- Keeps rain out between a robot's column and the deck that it stands on. Cables rise through the joint.
- Datum: midpoint between the two front bolts; plus is forward.
- Column foot: flat plate from -147 to +82, 150 wide, with ears from -138 to +12 that widen it to 206. Its opening for the cables runs from -130 to +65 and is 116 wide.
- Four M6 bolts at 0 and -128, ±92 across. Each passes a steel shim 12 in diameter and 1 mm thick, which sets the gap between foot and deck.
- Cable hole in the deck: 80 in diameter, centred at -35.
- The column's load goes through the shims, not the seal.
- Outdoors, IP55; the joint is opened only for major service.
- 100 a year.

The gap is fixed at 1 mm by the shims, so the seal only has to fill it. I use 1.5 mm self-adhesive foam, which is squeezed by a third. That evens out a painted deck without lifting the column off its shims.

The outline follows the foot, ears included, so the foam surrounds each bolt and water cannot reach the bolt holes from the edge. The holes take the shims and hold them in place while the column is lowered. At 12 mm they would be as wide as the shims, so the foam would have no grip and a shim could drop out. I cut them at 11.5 mm, which gives the foam 0.5 mm of grip.

The middle is cut out, 195 × 116 with rounded corners. This leaves a band about 17 mm wide all round and keeps the foam well clear of the cables. Laser cutting from sheet needs no die, and the seal is stuck to the foot before the column goes on.

CAD program (build123d, mm):

```python
"""Column seal."""

from build123d import *

WALL = 2
WELD_GAP = 0.7
COLUMN_Y = 77
COLUMN_REAR = -149
COLUMN_FRONT = 85
COLUMN_HOLES, EAR_X, EAR_Y = [(x, y) for x in (-128, 0) for y in (-92, 92)], (-138, 12), 103  # bolts, and the foot's ears
PAD_T = 1.5
PAD_GAP = 1
SHIM = (6.2, 12, PAD_GAP)
UNDER = (Align.CENTER, Align.CENTER, Align.MAX)
CUT = Mode.SUBTRACT


def window(u0, u1, v0, v1, radius, plane=Plane.XY):
    with BuildSketch(plane) as sketch:
        with Locations(((u0 + u1) / 2, (v0 + v1) / 2)):
            RectangleRounded(abs(u1 - u0), abs(v1 - v0), radius) if radius else Rectangle(abs(u1 - u0), abs(v1 - v0))
    return sketch.sketch


def drill(places, d, depth):
    with Locations(*places):
        Cylinder(d / 2, depth, align=UNDER, mode=CUT)


t = PAD_T
holes = SHIM[1] - 0.5  # the foam grips the shims while the column is lowered

with BuildPart() as foot:
    extrude(window(COLUMN_REAR + WALL, COLUMN_FRONT - WALL - WELD_GAP, WALL - COLUMN_Y, COLUMN_Y - WALL, 2), t)
    extrude(window(*EAR_X, -EAR_Y, EAR_Y, 5), t)
    extrude(window(-130, 65, -58, 58, 12), t, mode=CUT)
    drill([Pos(x, y, t) for x, y in COLUMN_HOLES], holes, t)

result = foot.part
```
